This is the floor of a drone's slide-on battery: it carries the contents and latches to the airframe. Origin: floor under the rotors' middle; y ahead, z up; mm.
- Deck: z 20.8 to 22. Four slots, 4.5 wide and 6.2 long, at x ±13.2, front edges at y 15.5 and -14.5. The battery slides back 5 to leave, and must stay down until 3.4 of connector blade is out.
- A sprung tongue in the deck has an 8 x 3 window, catching edge at y -13. Behind the tongue the deck is open, 17 wide, from y -14.6 to -18.5. Freeing it should take 10 to 15 N.
- Cell: 30.5 x 42 x 8, long edges rounded to radius 2, middle at y 0.8.
- Charge board: 27 x 12.3, middle at y -28.15, 2.0 holes at (±11.1, -27.6), 0.7 free beneath. A charging plug at x 5.3 pushes it forward with 35 N.
- Connector: 16.4 wide, 5 long, face at y 28.5. Its rear 3.7 is a flange 17.6 wide, kept in by the housing's front wall.
- Rear panel: stands on the floor, 21.4 wide at its foot, 1.2 thick, rear face at y -35.6.
- Housing: closes over it for good, inner sides 31 apart. Below them a step 32.0 wide and 1.1 high takes the floor; the housing's lower edge stays 0.1 clear of the deck.
- 100,000 a year.

A closed ABS plate, 1.2 mm thick, keeps the cell covered from below. It is injection moulded with a slide on each side for the hooks' throats, so no holes are needed above them. ABS also lets the housing be welded on along both sides. On each side a ridge of triangular section, 0.4 mm wide and 0.3 mm high, runs under the housing's step at x ±15.73 from y -27 to 25, and melts in the ultrasonic weld. A flat floor would meet the step over its whole 0.45 mm width, with no edge to melt first, and each side would lack the ridge's 0.4 × 0.3 / 2 × 52 = 3.1 mm³ of melt.

Four hooks, 4 mm wide, reach 3.6 mm forward under the deck with 0.15 mm of play. They let go only after 3.6 mm of travel, when the 3.4 mm of blade is already out.

A ridge 7 mm wide and 0.9 mm high drops into the tongue's window. Its front flank is 30°, so the battery slides on easily, and its rear flank 55°, which resists the pull. The release force is still to be tested.

On top, a rib and four small stops place the cell, and a cradle holds the connector. The charge board rests on stand-offs 0.7 mm high. Two 1.8 mm pins take the plug's push. It comes 5.3 mm off the middle, so the nearer pin takes 35 × 16.4 / 22.2 = 26 N, which is 26 / 2.54 = 10 MPa in shear.

CAD program (build123d, mm):

```python
"""Battery base."""

import functools
import math
from build123d import *

CORNERS = [(-1, 1), (1, 1), (1, -1), (-1, -1)]      # front left, front right, rear right, rear left
BODY_W, BODY_L, BODY_R, BODY_Y = 34.4, 87, 9, 7.5
SEAM = 17.5
DECK = 22
WALL = 1.1
DRAFT = 1
CEILING = DECK - 1.2
SIDE = BODY_W / 2
REAR = BODY_Y - BODY_L / 2
SPLIT = 28.6
GAP = 0.1
PCB_T = 0.8
RIB = 1.2
BASE_TOP = DECK + RIB
SIDE_WALL, BASE_PLAY, DIRECTOR, WELD_RUN = 1.6, 0.05, (0.4, 0.3), (-27, 25)       # the case's sides, whose step the base is welded to, and the ridge that melts there
CELL_SIZE = (30.5, 42, 8)
CELL_Y = 0.8
CELL_PLAY = 0.4
CELL_FRONT = CELL_Y + CELL_SIZE[1] / 2
CELL_STOPS = (-15, 15)
PANEL_W = 21
PANEL_Y = REAR + 0.4
PANEL_T = 1.2
CHARGER_PINS = [(-11.1, -27.6), (11.1, -27.6)]
CHARGER_PIN_D, CHARGER_POSTS = 1.8, [(-11.1, -30.5), (11.1, -30.5)]       # the pins take the USB plug's push
CHARGER_Z = BASE_TOP + 0.7      # room under it for the socket's soldered legs
HOOKS, HOOK_W, HOOK_PLAY = [(sx * 13.2, sy * 15) for sx, sy in CORNERS], 4, 0.15
HOOK_REACH = 3.6
DETENT_Y = -13
CATCH_W, CATCH_H, CATCH_LAND, CATCH_HOLD, CATCH_LEAD = 7, 0.9, 0.5, 55, 30      # the battery's ridge and its flanks' angles: 10 to 15 N free it
PLUG_W = 16.4
PLUG_TOP = BASE_TOP + 5
JACK_L = 5
JACK_BACK = SPLIT - GAP - JACK_L
ON_BASE = (Align.CENTER, Align.CENTER, Align.MIN)
CUT = Mode.SUBTRACT


def tan(degrees):
    return math.tan(math.radians(degrees))


def block(x, y, z0, z1, width, length, mode=Mode.ADD):
    """A box about (x, y), from z0 to z1."""
    with Locations((x, y, z0)):
        Box(width, length, z1 - z0, align=ON_BASE, mode=mode)


def posts(spots, z0, z1, r0, r1=None, mode=Mode.ADD):
    """Round posts or holes from z0 to z1; with r1 they taper."""
    with Locations(*[(x, y, z0) for x, y in spots]):
        if r1 is None:
            Cylinder(r0, z1 - z0, align=ON_BASE, mode=mode)
        else:
            Cone(r0, r1, z1 - z0, align=ON_BASE, mode=mode)


def tapered(x, y, z0, z1, size0, size1, mode=Mode.ADD):
    """A box about (x, y) that has one size at z0 and another at z1."""
    loft([Pos(x, y, z) * Face.make_rect(*size) for z, size in ((z0, size0), (z1, size1))], ruled=True, mode=mode)


def body_plan(inset, z):
    with BuildSketch(Plane.XY.offset(z)) as s:
        with Locations((0, BODY_Y)):
            RectangleRounded(BODY_W - 2 * inset, BODY_L - 2 * inset, BODY_R - inset)
    return s.sketch


def drafted_body(inset, z0, z1):
    with BuildPart() as p:
        extrude(body_plan(inset + (z0 - SEAM) * tan(DRAFT), z0), z1 - z0, taper=DRAFT)
    return p.part


def side_face(inset, z):
    """x of a drafted face that lies so far inside the body's side."""
    return SIDE - inset - (z - SEAM) * tan(DRAFT)


def base_plate(play):
    """The battery's floor; without play, the step in the case that takes it."""
    with BuildPart() as p:
        add(drafted_body(WALL + play, DECK, BASE_TOP))
        block(0, SPLIT + 30 - GAP - WALL - 0.1 - play, DECK, BASE_TOP, 2 * BODY_W, 60, CUT)
    return p.part


@functools.cache
def battery_base():
    # The closed floor of the battery, with its four hooks and the detent's ridge
    with BuildPart() as p:
        add(base_plate(BASE_PLAY))
        block(0, PANEL_Y + PANEL_T, DECK, BASE_TOP, PANEL_W + 0.4, 2 * PANEL_T)      # the panel's sill
        with BuildSketch(Plane.YZ):
            Polygon((SPLIT - 2.4, DECK), (SPLIT, DECK), (SPLIT, DECK + 0.6), align=None)
        extrude(amount=SIDE, both=True, mode=CUT)
        with BuildSketch(Plane.YZ):
            with Locations(*[(y, 0) for _, y in HOOKS[1:3]]):
                toe, under = 0.5 + HOOK_REACH, CEILING - HOOK_PLAY
                Polygon((0.5 - RIB, DECK), (0.5 - RIB, under - RIB), (toe, under - RIB), (toe, under - 0.3), (toe - 0.8, under), (0.5, under), (0.5, DECK), align=None)
        hooks = extrude(amount=HOOK_W / 2, both=True, mode=Mode.PRIVATE)
        add([Pos(x, 0) * hook for x, _ in HOOKS[:2] for hook in hooks.solids()])
        with BuildSketch(Plane.YZ):
            crest = DETENT_Y + GAP + CATCH_H / tan(CATCH_HOLD)
            Polygon((DETENT_Y + GAP, DECK), (crest, DECK - CATCH_H), (crest + CATCH_LAND, DECK - CATCH_H), (crest + CATCH_LAND + CATCH_H / tan(CATCH_LEAD), DECK), align=None)
        extrude(amount=CATCH_W / 2, both=True)
        # The cell's pocket: a rib behind, stops under its rounded sides, and in front the cradle of the battery socket
        block(0, CELL_FRONT - CELL_SIZE[1] - CELL_PLAY - RIB / 2, BASE_TOP, BASE_TOP + 2, 12, RIB)
        for side in (-1, 1):
            for y in CELL_STOPS:
                block(side * (CELL_SIZE[0] / 2 - 0.15), y, BASE_TOP, BASE_TOP + 0.6, 0.6, 4)
        cradle = JACK_L - WALL - 0.3
        tapered(0, JACK_BACK + (cradle - RIB - 0.1) / 2, BASE_TOP, PLUG_TOP - 1, (PLUG_W + 3.8, cradle + RIB + 0.1), (PLUG_W + 3.7, cradle + RIB))
        tapered(0, JACK_BACK + JACK_L / 2, BASE_TOP, PLUG_TOP - 1, (PLUG_W + 1.4, JACK_L + 0.1), (PLUG_W + 1.6, JACK_L + 0.3), CUT)
        # Stand-offs and pins for the charge board
        for (x, y0), (_, y1) in zip(CHARGER_PINS, CHARGER_POSTS):
            block(x, (y0 + y1) / 2, BASE_TOP, CHARGER_Z, 2.2, y0 - y1 + 2.6)
        posts(CHARGER_PINS, CHARGER_Z, CHARGER_Z + PCB_T, CHARGER_PIN_D / 2, CHARGER_PIN_D / 2 - 0.15)
    return p.part


def base_with_ridges(x, section):
    with BuildPart() as p:
        add(battery_base())
        with BuildSketch(Plane.XZ.offset(-WELD_RUN[1])):
            with Locations((x, BASE_TOP)):
                Polygon(*section, align=None)
            mirror(about=Plane.YZ)
        extrude(amount=WELD_RUN[1] - WELD_RUN[0])
    return p.part


@functools.cache
def make_battery_base():
    """As it leaves the mould, with an energy director along each side, under the case's step."""
    width, height = DIRECTOR
    return base_with_ridges(side_face((WALL + BASE_PLAY + SIDE_WALL) / 2, BASE_TOP), [(-width / 2, 0), (width / 2, 0), (0, height)])


result = make_battery_base()
```
